This cover closes the robot's side of a hub motor and turns with the wheel; 6,000 are needed a year. Take the rim's end face as zero, positive into the wheel. The rim has a 127 mm bore and six M3 threads on a 134 mm circle, and the tyre leaves an opening of 143 mm. The cover holds a bearing of 17 × 35 × 10 mm from −9 to 1, whose outer ring turns under up to 290 N, and a code ring of 42 × 60 × 3 mm from 1 to 4, read from inside with a gap of 1 mm. A fixed bracket stands at −13.5, and the ends of its two pins reach −10.2, at least 28.6 mm from the axis. Magnets and stator are only 0.5 mm apart, and the floor is often wet.

The 0.5 mm air gap sets the accuracy: bearing and rim must share one axis. I die-cast the cover in A380, then turn rim, spigot, bearing seat and code ring seat in one set-up.

The spigot is 126.96 mm in diameter and 3 mm high, so it centres in the rim's bore with 0.04 mm of play. The plate is 3 mm thick and 142 mm across, which covers the screw circle and stays inside the tyre.

The bearing's outer ring turns under load and would creep in a loose seat, so its seat is bored to 34.985 mm. That alone doesn't hold it: a ring at the low end of its tolerance, 34.989 mm, has only 0.004 mm of press, and when the motor warms both by 20 degrees, the aluminium seat outgrows the steel ring by 0.007 mm. I therefore press the ring in with retaining compound, which still holds it when the press is gone. A lip with a 28 mm bore holds it endwise. The boss has 3.5 mm of wall round the bearing and ends at −11, which leaves 2.5 mm to the fixed bracket. The bracket's pins clear boss and plate by 7 mm.

The code ring lies in a 60.04 mm recess just above the bearing. Since both seats are cut together, the ring runs true without adjustment. Six 3.4 mm holes take the screws.

The bearing is a 6003-2RS with its own seals, but the joint with the rim has none of its own: water from the floor would creep between bare faces, and in through the screw holes, to magnets and stator. Before the cover is screwed on, the rim's face therefore gets an unbroken 1 mm bead of flange sealant, laid inside the screws, where there is 1.8 mm between the rim's bore and the screw holes.

The part in build123d (millimetres):

```python
"""Hub cover. z counts from the wheel's middle, positive away from the robot; the rim's end face, the brief's zero, lies at z = -18."""

import math
from build123d import *

UP = (0, 0, 1)
CLEAR = {3: 3.4, 3.5: 3.9, 4: 4.5, 5: 5.5, 6: 6.6, 8: 8.2}  # clearance holes by screw size
RIM_Z = (-18, 21)
HUB_D = 42
MAGNET_D = 127
BEARING = (17, 35, 10)
BEARING_Z = (-27, 15)
LIP_D = 28
SEAT_D = BEARING[1] - 0.015  # the ring is pressed in with retaining compound
CODE_RING, CODE_SEAT, CODE_LAND = (42, 60, 3), 60.04, 1
COVER_PCD, COVER_SCREWS, COVER_T, SCREW_RIB = 134, 6, 3, 8


def outline(points, plane=Plane.XY):
    """A face through points (u, v) or (u, v, corner radius)."""
    corners = []
    for k, p in enumerate(points):
        a, b, c = (Vector(q[0], q[1]) for q in (points[k - 1], p, points[(k + 1) % len(points)]))
        back, on = (a - b).normalized(), (c - b).normalized()
        half = math.acos(max(-1, min(1, back.dot(on)))) / 2
        if len(p) > 2 and p[2] > 0:
            reach = p[2] / math.tan(half)
            corners.append((b + back * reach, b + (back + on).normalized() * (p[2] / math.sin(half) - p[2]), b + on * reach))
        else:
            corners.append((b,))
    edges = []
    for here, ahead in zip(corners, corners[1:] + corners[:1]):
        if len(here) == 3:
            edges.append(Edge.make_three_point_arc(*(plane.from_local_coords(p) for p in here)))
        if (ahead[0] - here[-1]).length > 1e-6:
            edges.append(Edge.make_line(plane.from_local_coords(here[-1]), plane.from_local_coords(ahead[0])))
    return Face(Wire(edges))


def profile_on(axis, at, points):
    """A sketch square to x (points are y, z), y (x, z) or z (x, y)."""
    return outline(points, {"x": Plane.YZ.offset(at), "y": Plane.XZ.offset(-at), "z": Plane.XY.offset(at)}[axis])


def round_about(d, count, start=0):
    return [(d / 2 * math.cos(a), d / 2 * math.sin(a)) for k in range(count) for a in [math.radians(start + 360 * k / count)]]


def facing(at, way):
    """The place of a screw or nut whose top points that way."""
    return Plane(at, z_dir=way).location


def upright(spots, z, way=UP):
    return [facing((x, y, z), way) for x, y in spots]


RIM_SCREWS = round_about(COVER_PCD, COVER_SCREWS)  # a bead of flange sealant runs inside them
COVER_D, SPIGOT_H = COVER_PCD + SCREW_RIB, 3


def cover_casting(stock=0):
    face, seat, bottom = RIM_Z[0], SEAT_D / 2 - stock, BEARING_Z[0]
    spigot, draft, recess, land = MAGNET_D / 2 - 0.02 + stock, stock > 0, CODE_SEAT / 2, face + CODE_LAND + stock
    section = [(LIP_D / 2, bottom - 2), (HUB_D / 2, bottom - 2, 1.5), (HUB_D / 2 + 0.3, face - COVER_T, 1.5), (COVER_D / 2 + stock, face - COVER_T), (COVER_D / 2 + stock - 0.2 * draft, face + stock), (spigot, face + stock),
               (spigot - 0.2 * draft, face + SPIGOT_H), (MAGNET_D / 2 - 2.5, face + SPIGOT_H), (MAGNET_D / 2 - 2.8, face, 1), (recess + 2.8, face, 1), (recess + 2.6, face + SPIGOT_H),
               (recess - stock, face + SPIGOT_H), (recess - stock - 0.1 * draft, land), (seat, land), (seat - 0.4 * draft, bottom + stock), (LIP_D / 2 + 0.15, bottom + stock)]
    with BuildPart() as cover:
        revolve(profile_on("y", 0, section), Axis.Z)
    return cover.part


with BuildPart() as cover:
    add(cover_casting())
    with Locations(*upright(RIM_SCREWS, RIM_Z[0])):
        Hole(CLEAR[3] / 2, COVER_T)
    mouths = ((MAGNET_D, SPIGOT_H), (CODE_RING[1], SPIGOT_H), (BEARING[1], CODE_LAND))
    chamfer([e for e in cover.edges().filter_by(GeomType.CIRCLE) if (round(2 * e.radius), round(e.center().Z) - RIM_Z[0]) in mouths], 0.3)

result = cover.part
```
